Design the sheet for the stator stack of a servo motor: 155 mm outside, 74 mm long, shrunk into an aluminium housing. Inside it turns a twelve-pole rotor, 93 mm across, at 4,020 rpm, so the field alternates at 402 Hz; the peak torque is 45 N m. Nine coils of 41 turns in 1.5 mm wire are wound straight onto the stack by a needle 3.2 mm wide. An insulator at each end locates on it with three 3.7 mm pegs on a 143 mm circle, at 30, 150 and 270 degrees. A 5 x 5 key, half in the stack at 30 degrees, sets its angle. The sheets must hold together before the housing goes on. About 592,000 are needed a year.

At 402 Hz a solid core would overheat from eddy currents, so the stack is built of 0.5 mm M400-50A, 148 sheets high. That number pays for a progressive die.

The bore is 95 mm, which leaves a 1 mm air gap. Nine teeth, 16 mm wide, take one coil each. A tooth's flux splits both ways behind it, so the yoke needs about half the tooth's width; it is 7.3 mm at its thinnest, behind the middle of each slot. The slot mouths are 4 mm wide and let the 3.2 mm needle through.

The three 4 mm peg holes sit behind teeth, where the yoke is widest, and also pilot the strip in the die. Behind the other six teeth are notches 1 mm deep for the welds that join the sheets, so that no bead stands out into the housing's seat.

The part in CadQuery (millimetres):

```python
"""Stator lamination."""

import math
import cadquery as cq

STATOR_KEY = (5, 5, 56)
SHEET_T = 0.5
STATOR_D, STATOR_BORE, SLOTS = 155, 95, 9
TOOTH_W, SHOE_BACK, SHOE_TIP, SLOT_MOUTH, YOKE_BACK = 16, 50.5, 2, 4, 66
PEG_CIRCLE, PEG_HOLE, WELD_NOTCH_D = 143, 4, 4
KEY_PLAY = 0.02


def polar(r, angle):
    return r * math.cos(math.radians(angle)), r * math.sin(math.radians(angle))


def swung(point, angle):
    c, s = polar(1, angle)
    return point[0] * c - point[1] * s, point[0] * s + point[1] * c


def circle_of(d, count, start=0):
    return [polar(d / 2, start + 360 * k / count) for k in range(count)]


def four(x, y):
    return [(x, y), (-x, y), (-x, -y), (x, -y)]


TOOTH_ANGLES = [30 + 360 * k / SLOTS for k in range(SLOTS)]
SLOT_ANGLES = [a + 180 / SLOTS for a in TOOTH_ANGLES]
PEGS = circle_of(PEG_CIRCLE, 3, TOOTH_ANGLES[0])
WELD_NOTCHES = [polar(STATOR_D / 2 + 1, a) for k, a in enumerate(TOOTH_ANGLES) if k % 3]


def discs(places, d):
    return cq.Workplane("XY").pushPoints(places).circle(d / 2).extrude(SHEET_T)


def stator_keyway(play):
    """The room of the key that lies half in the stator and half in the housing, behind the first tooth."""
    width, height, _ = STATOR_KEY
    return [swung((STATOR_D / 2 + x, y), TOOTH_ANGLES[0]) for x, y in four(height / 2 + play, (width + play) / 2)]


HALF_SLOT = 180 / SLOTS


def slot_outline(shoe, shoe_tip, tooth, yoke):
    """A slot about +x, open to the bore. shoe and yoke are measured along the tooth beside it."""
    side = [
        (STATOR_BORE / 2 - 3, -SLOT_MOUTH / 2),
        (shoe_tip, -SLOT_MOUTH / 2),
        swung((shoe, tooth / 2), -HALF_SLOT),
        swung((yoke, tooth / 2), -HALF_SLOT),
    ]
    return [*side, (yoke / polar(1, HALF_SLOT)[0], 0), *[(x, -y) for x, y in reversed(side)]]


SLOT = slot_outline(SHOE_BACK, STATOR_BORE / 2 + SHOE_TIP, TOOTH_W, YOKE_BACK)

# every corner of the slot is rounded but the two inside the bore
slot = (
    cq.Workplane("XY")
    .polyline(SLOT)
    .close()
    .extrude(SHEET_T)
    .edges("|Z and (not <X)")
    .fillet(0.5)
)

sheet = cq.Workplane("XY").circle(STATOR_D / 2).circle(STATOR_BORE / 2).extrude(SHEET_T)
for angle in SLOT_ANGLES:
    sheet = sheet.cut(slot.rotate((0, 0, 0), (0, 0, 1), angle))

result = (
    sheet
    .cut(discs(PEGS, PEG_HOLE))
    .cut(discs(WELD_NOTCHES, WELD_NOTCH_D))
    .cut(cq.Workplane("XY").polyline(stator_keyway(KEY_PLAY)).close().extrude(SHEET_T))
)
```
